Please design the moving contact arm for one pole of a 125 A breaker; there are two poles, so 4,000 arms a year.

The origin is the 3 mm pin on which the arm turns in a crossbar. With the contacts just touching, y points to the contact and z out of the wall.

- The crossbar's slot is 5.5 wide. Its roof, at z = 5 from y = -6 to -2, stops the arm.
- A spring, 6 across, presses at y = 10, z = 5 and puts 10.5 N on the contact.
- The moving contact, 6 wide, 8 long and 2 thick, is brazed on at y = 44. It meets a fixed one whose face is at z = -5.
- Two braids, 5.8 across, are welded to the arm's flanks at y = 22.
- Opening, the arm swings 19° and lands on a stop at y = 35 to 40, z = 5.
- It moves in arc plates with a slot 9 wide.

A heavy fault may throw it back 12° against its spring.

The arm carries 125 A from two braids to a contact, and pivots under a spring. Copper 5 mm thick, cut by laser with the pin's bore drilled, needs no die at this volume. It is silver plated.

On edge, the blade is 10 mm high: 50 mm², or 2.5 A/mm². Over the contact the underside steps up by 2 mm to make room for the silver, which leaves 40 mm² and 3.1 A/mm². Its 5 mm leave 2 on each side in the arc plates' slot, and the contact 1.5.

The upper edge is one straight line, because three things meet it at the same height: the spring, the crossbar's roof and the opening stop. A tail runs 9 mm behind the pin. The spring turns it up against the roof, which holds the arm when the contacts are apart.

For 10.5 N at 44 mm the spring presses with 10.5 x 44 / 10 = 46 N. The pin takes 36 N of that, or 2.4 MPa in the bore.

The model, in CadQuery:

```python
"""Main arm."""

import cadquery as cq


def seen_from(origin, point):
    return point[0] - origin[0], point[1] - origin[1]


MAIN_STRAP_T = 3
MAIN_STRAP_Z = 7
CROSSBAR_AT = (-14, 17)
BLADE_T = 5
BLADE_H = 10
BLADE_BORE = 3.1
CONTACT_Y = 30
CONTACT_T = 2
CONTACT_Z = MAIN_STRAP_Z + MAIN_STRAP_T
BLADE_TIP = seen_from(CROSSBAR_AT, (CONTACT_Y, CONTACT_Z + 2 * CONTACT_T))

top, (y, z) = BLADE_H / 2, BLADE_TIP
arm = (
    cq.Workplane("YZ")
    .polyline([(-9, -top), (y - 14, -top), (y - 7, z), (y + 5, z), (y + 5, top), (-9, top)])
    .close()
    .moveTo(0, 0)
    .circle(BLADE_BORE / 2)
    .extrude(BLADE_T / 2, both=True)
)
arm = arm.edges("|X and <Y and <Z").fillet(2)
arm = arm.edges("|X and >Y and >Z").fillet(3)
arm = arm.edges("|X and <Y and >Z").fillet(1)

result = arm
```
